A robotic mower of up to 10 kg is picked up with one hand under its tail. Design what the hand holds.
- It mounts under the tub's flat floor. Datum: a point on that floor, on the mower's middle line; x forward, y left, z up.
- The floor has four blind holes for 4.2 mm thread-forming screws, at x ±8, y ±62.
- Low ribs on the floor, 33.8 mm apart in x and centred on the datum, locate it at y ±62.
- Room: x ±30, y ±90, and down to z −44, to stay clear of the lawn.
- Four fingers of a gloved hand must pass between it and the floor.
- Load: the full weight with a jerk of three, 300 N, anywhere along the grip.
- Wet grass, mud and sun; 40,000 a year.

300 N on a bar across a hand's width is a bending problem, and wet grass rules out bare steel. PP with 30% glass is stiff enough, takes up hardly any water and moulds in one piece.

Two hollow feet stand 39 mm deep under the floor and carry a bar between them. That leaves about 100 mm of width and 26 mm of height for the fingers. The bar is a channel, 22 mm wide and 13 mm high with 3 mm walls. Its closed side, rounded at 6 mm, faces the gap, where the fingers pull; its open side faces the lawn, so the core draws straight out.

With the load in the middle of a freely supported 100 mm span, the open edges see about 35 MPa, well under the material's strength. The feet are open below as well, so a driver reaches the four screws. If one foot takes everything, straight off the floor, each of its screws holds 150 N. But a mower held by its tail swings nose down and pulls mostly along the floor. That is the bar's stronger way, yet it tips the foot about its rear edge: 300 N × 32.5 mm over 24.6 mm puts about 400 N on the front screw. With 10 mm of a 4.2 mm screw in the tub's plastic, which pulls out at 1 kN or more, that still holds.

CAD program (build123d, mm):

```python
"""Carrying handle."""

import functools
import math
from build123d import *

FLOOR_Z = 79
HANDLE_X, HANDLE_Y, HANDLE_Z, HANDLE_FOOT, HANDLE_WALL = -94, 62, 40, (18, 12), 3
HANDLE_SCREWS = [(HANDLE_X + a * 8, b * HANDLE_Y) for a in (-1, 1) for b in (-1, 1)]
BOSS = {4.2: (8.4, 3.3, 4.6), 3.5: (7.2, 2.8, 3.9), 2.9: (6.2, 2.3, 3.2)}
SIDES = (-1, 1)
Y_WAY = Plane(origin=(0, 0, 0), x_dir=(0, 0, 1), z_dir=(0, 1, 0))  # sketch (z, x), grows along y


def tan(degrees):
    return math.tan(math.radians(degrees))


def rect(x0, x1, y0, y1, r=0):
    return [(x0, y0, r), (x1, y0, r), (x1, y1, r), (x0, y1, r)]


def outline(points, z=0, grow=0):
    """A closed sketch through corners (u, v) or (u, v, radius), offset outward by grow."""
    if sum(a[0] * b[1] - a[1] * b[0] for a, b in zip(points, points[1:] + points[:1])) < 0:
        points = points[::-1]
    corners = []
    for a, p, b in zip(points[-1:] + points, points, points[1:] + points[:1]):
        u, v = Vector(p[0] - a[0], p[1] - a[1]).normalized(), Vector(b[0] - p[0], b[1] - p[1]).normalized()
        turn = math.atan2(u.cross(v).Z, u.dot(v))
        at = Vector(p[0], p[1], z) + Vector(u.Y + v.Y, -u.X - v.X) * (grow / (1 + u.dot(v)))
        if len(p) > 2 and p[2]:
            r = max(p[2] + math.copysign(1, turn) * grow, 0.3)
            run = r * math.tan(abs(turn) / 2)
            corners.append((at - u * run, at + (v - u).normalized() * r * (1 / math.cos(turn / 2) - 1), at + v * run))
        else:
            corners.append((at,))
    edges = []
    for this, following in zip(corners, corners[1:] + corners[:1]):
        if len(this) == 3:
            edges.append(Edge.make_three_point_arc(*this))
        edges.append(Edge.make_line(this[-1], following[0]))
    return Wire(edges)


def ruled(first, last):
    """A straight loft between two like sketches, with true planes for its flat sides."""
    faces = Solid.make_loft([first, last], ruled=True).faces()
    straight = lambda f: f.geom_type == GeomType.BSPLINE and f.is_planar
    return Solid(Shell([Face(Wire.make_polygon([e.position_at(0) for e in f.outer_wire().order_edges()])) if straight(f) else f for f in faces]))


def pad(points, z0, z1, draft=1.0, grow=0, on=None):
    """A sketch at z0, extruded to z1 and narrowing on the way by the draft."""
    if draft:
        solid = ruled(outline(points, z0, grow), outline(points, z1, grow - abs(z1 - z0) * tan(draft)))
    else:
        solid = Solid.extrude(Face(outline(points, z0, grow)), (0, 0, z1 - z0))
    return solid.transform_shape(on.reverse_transform) if on else solid


def across(points, y0, y1, draft=0, grow=0):
    """A side view (x, z), extruded from y0 to y1."""
    return pad([(p[1], p[0], *p[2:]) for p in points], y0, y1, draft, grow, Y_WAY)


def turned(profile, at=(0, 0), on=None):
    """A profile (r, z), revolved about the upright through at."""
    face = Face(outline(profile).transform_shape(Plane.XZ.reverse_transform))
    solid = Solid.revolve(face, 360, Axis.Z).transform_shape(Plane((*at[:2], 0)).reverse_transform)
    return solid.transform_shape(on.reverse_transform) if on else solid


def peg(at, d, z0, z1, draft=0.0, on=None):
    """A round feature of diameter d at z0, narrowing to z1 by the draft."""
    return turned([(0, z0), (d / 2, z0), (d / 2 - abs(z1 - z0) * tan(draft), z1), (0, z1)], at, on)


def hole(at, size, z0, z1, on=None):
    return peg(at, BOSS[size][2], z0, z1, 0, on)


def handle_body(wall):
    """Two feet and the bar between them."""
    (a, b), low = HANDLE_FOOT, HANDLE_Z - wall
    feet = [pad(rect(HANDLE_X - a, HANDLE_X + a, s * HANDLE_Y - b, s * HANDLE_Y + b, 6), low, FLOOR_Z - wall, 2, wall * (tan(2) - 1)) for s in SIDES]
    grip = [(HANDLE_X - 11 + wall, low), (HANDLE_X + 11 - wall, low), (HANDLE_X + 10.4 - wall, HANDLE_Z + 13 - wall, 6 - wall), (HANDLE_X - 10.4 + wall, HANDLE_Z + 13 - wall, 6 - wall)]
    return across(grip, -HANDLE_Y, HANDLE_Y).fuse(*feet)


@functools.cache
def make_carrying_handle():
    """Drawn in the mower's coordinates: the brief's datum is at (-94, 0, 79) here."""
    with BuildPart() as part:
        add(handle_body(0))
        add([handle_body(HANDLE_WALL)] + [hole(p, 4.2, FLOOR_Z - 5, FLOOR_Z + 1) for p in HANDLE_SCREWS], mode=Mode.SUBTRACT)
    return part.part


result = make_carrying_handle()
```
